When a robot's turntable overruns, a pin under it must be caught at 153° to either side of straight ahead. This block, at the rear of the base, holds the two crushable buffers that catch it. Positions are from the turning axis, heights from the block's seat.

- Pin: Ø28, on a radius of 197 mm.
- Buffers: Ø20, with an Ø8 spigot 10 mm long. Each stands in the pin's path, 29 mm up, its foot 46 mm from the pin's axis at contact.
- Greatest blow: 66 kN along the buffer.
- Base: two hardened Ø16 dowels, 228 mm behind the axis and 36 mm to each side, standing 20 mm out; four M12 threads 208 and 248 mm behind, 16 mm to each side.
- Turning parts pass 43 mm above the seat, and within 165 mm of the axis below that.
- Indoor use, 300 a year.

The blow must go into the dowels, because screws in clearance holes would slip first. Sharing it evenly, the dowels press the block with 66,000 / (2 x 16 x 20) = 103 MPa on average. S235 flat bar is enough, and sawing gives nearly the whole shape.

The bar is 90 mm wide and 40 mm high, which clears the turning parts by 3 mm. Both ends are mitred square to the pin's path, so the buffers are struck along their axes and the line of force passes between the dowels. The block is therefore about 72 mm long on the side near the axis and 164 mm on the far side.

Both dowels carry load, so neither gets a slot. Their blind holes are reamed in one set-up, 21 mm deep. Four counterbored M12 screws only hold the block down. The buffers' Ø8 holes are 14 mm deep, which leaves room under the spigots.

The model, in CadQuery:

```python
"""Stop block."""

import math
import cadquery as cq


def corners(u, v):
    return (u, v), (-u, v), (-u, -v), (u, -v)


CLEAR = {3: 3.4, 4: 4.5, 5: 5.5, 6: 6.6, 8: 9, 10: 11, 12: 13.5, 20: 22}
LEAD_IN = 0.8
OVERRUN = 3
BUFFER_HIGH, BUFFER_SPIGOT, BUFFER_DEEP = 32, 8, 10  # retaining compound keeps its spigot in a drilled hole
J1_PIN_D = 28

STOP_X = -228
STOP_BLOCK, STOP_BLOCK_X, STOP_DOWEL = (90, 40), -217, (16, 40)  # its bar, and the two dowels in blind holes that take the blow
STOP_SCREWS, STOP_DOWELS = tuple((STOP_X + u, v) for u, v in corners(20, 16)), ((STOP_X, -36), (STOP_X, 36))
J1_RANGE, PIN_R, J1_BUFFER_Z = 150, 197, 29
J1_STOP, J1_STOP_FACE = math.radians(J1_RANGE + OVERRUN), J1_PIN_D / 2 + BUFFER_HIGH

# where the buffer stands on the end at +y
SEAT_X = PIN_R * math.cos(J1_STOP) - J1_STOP_FACE * math.sin(J1_STOP)
SEAT_Y = PIN_R * math.sin(J1_STOP) + J1_STOP_FACE * math.cos(J1_STOP)


def stop_block_half(x):
    """Half the block's length between its mitred ends."""
    return SEAT_Y + (x - SEAT_X) * math.tan(J1_STOP)


def stop_block_plan():
    return [(STOP_BLOCK_X + u, way * stop_block_half(STOP_BLOCK_X + u)) for u, way in corners(STOP_BLOCK[0] / 2, 1)]


block = (
    cq.Workplane("XY")
    .polyline(stop_block_plan())
    .close()
    .extrude(STOP_BLOCK[1])
    .faces(">Z")
    .edges()
    .chamfer(LEAD_IN)
)

# screws from the top, dowels from below
block = (
    block.faces(">Z")
    .workplane(origin=(0, 0, 0))
    .pushPoints(STOP_SCREWS)
    .cboreHole(CLEAR[12], 20, 13)
    .faces("<Z")
    .workplane(origin=(0, 0, 0))
    .pushPoints(STOP_DOWELS)
    .hole(STOP_DOWEL[0], STOP_DOWEL[1] / 2 + 1)
)

# a buffer's hole, square to each mitred end
for way in (-1, 1):
    end = cq.Plane(
        origin=(SEAT_X, way * SEAT_Y, J1_BUFFER_Z),
        xDir=(0, 0, 1),
        normal=(math.sin(J1_STOP), -way * math.cos(J1_STOP), 0),
    )
    block = block.cut(cq.Workplane(end).circle(BUFFER_SPIGOT / 2).extrude(-(BUFFER_DEEP + 4)))

result = block
```
